- Holds a strip brush along the front edge of a spray hood on a cleaning robot.
- Datum: the upper edge of the hood's front face, taken as a sharp corner, measured down that face. The bend there has an outer radius of 3 mm, so the flat starts 2.4 mm lower.
- The face is 1.5 mm sheet, 1,140 mm wide, and ends at 39 mm. It has M4 clearance holes at 32 mm, at x ±182 and ±556.
- Strip brush: back 5 mm thick and 7 mm high, 1,140 mm long. Its bristle tips must reach 78 mm, 30 mm beyond the back.
- Room: nothing rigid below 55 mm, because the head sinks toward the glass.
- Load: drag of soft bristles on wet glass, a few newtons.
- The brush gets replaced. Constant spray.
- 300 a year.

Strip brushes with a 5 x 7 mm back have a standard aluminium holder in the shape of an h, so this is a catalogue section in 6063, sawn to 1,140 mm and drilled in a jig.

Its long leg lies on the outside of the hood's face from 26 mm down and takes the screws at 32 mm. The pocket begins just below the sheet's edge, with 0.5 mm to spare, and is set back behind the face. The brush therefore hangs nearly in line with the hood, and the sheet's cut edge is tucked in behind the leg.

The pocket ends at 48 mm, 7 mm short of the limit, and the bristles come out where they are wanted. Walls of 1.5 mm are plenty for a few newtons. But they are plain and the pocket opens downward, so by themselves they would let the brush drop or be dragged out. Once the brush is in place, and before the holder goes on the hood, the rear wall is therefore crimped about 0.5 mm into its back, at both ends and about every 200 mm between. The outer holes sit 14 mm from the ends, so the ends can't lift. Four 4.5 mm holes match the hood's, and with four screws out, holder and brush come off together, and a new crimped pair goes on.

The model, in build123d:

```python
"""Skirt holder."""

from math import acos, sin, tan
from build123d import *

CLEAR = {3: 3.4, 4: 4.5, 5: 5.5, 6: 6.6, 10: 10.5}  # clearance holes, ISO 273
HOOD_L = 1140
HOLDER_TOP = 26
HOLDER_LOW = 48
HOLDER_T = 1.5
SKIRT_SCREW = 32
SKIRT_BACK = (5, 7)
SKIRT_XS = (-556, -182, 182, 556)


def outline(corners):
    """A face through corners (x, y), or (x, y, radius) where one is rounded."""
    marks = []
    for k, corner in enumerate(corners):
        before, here, after = (Vector(*c[:2]) for c in (corners[k - 1], corner, corners[(k + 1) % len(corners)]))
        if len(corner) == 2:
            marks.append([here])
            continue
        a, b = (before - here).normalized(), (after - here).normalized()
        half = acos(a.dot(b)) / 2
        marks.append([here + a * (corner[2] / tan(half)), here + (a + b).normalized() * (corner[2] / sin(half) - corner[2]), here + b * (corner[2] / tan(half))])
    edges = []
    for mark, following in zip(marks, marks[1:] + marks[:1]):
        if len(mark) == 3:
            edges.append(Edge.make_three_point_arc(*mark))
        if (mark[-1] - following[0]).length > 1e-6:
            edges.append(Edge.make_line(mark[-1], following[0]))
    face = Face(Wire(edges))
    return face if face.normal_at().Z > 0 else outline(corners[::-1])


def frame(origin, z=(0, 0, 1), x=None):
    """A place whose z axis points along z."""
    return Location(Plane(origin, x_dir=x or ((0, 0, -1) if abs(z[0]) > 0.9 else (1, 0, 0)), z_dir=z))


def holder_section():
    """The h profile that is sold for strip brushes; x runs down the hood's front face from the datum, y out of it. The brief's x, along the hood, is z here."""
    w, h = SKIRT_BACK
    t, root = HOLDER_T, HOLDER_LOW - h
    return outline([(HOLDER_TOP, 0), (root - t, 0), (root - t, -w - t, 0.8), (HOLDER_LOW, -w - t, 0.5), (HOLDER_LOW, -w, 0.5), (root, -w), (root, 0), (HOLDER_LOW, 0, 0.5), (HOLDER_LOW, t, 0.5), (HOLDER_TOP, t, 0.5)])


with BuildPart() as part:
    extrude(holder_section(), HOOD_L / 2, both=True)  # drawn as sawn; the rear wall is crimped once the brush is in
    with Locations(*[frame((SKIRT_SCREW, 0, x), (0, 1, 0)) for x in SKIRT_XS]):
        Hole(CLEAR[4] / 2, HOLDER_T)

result = part.part
```
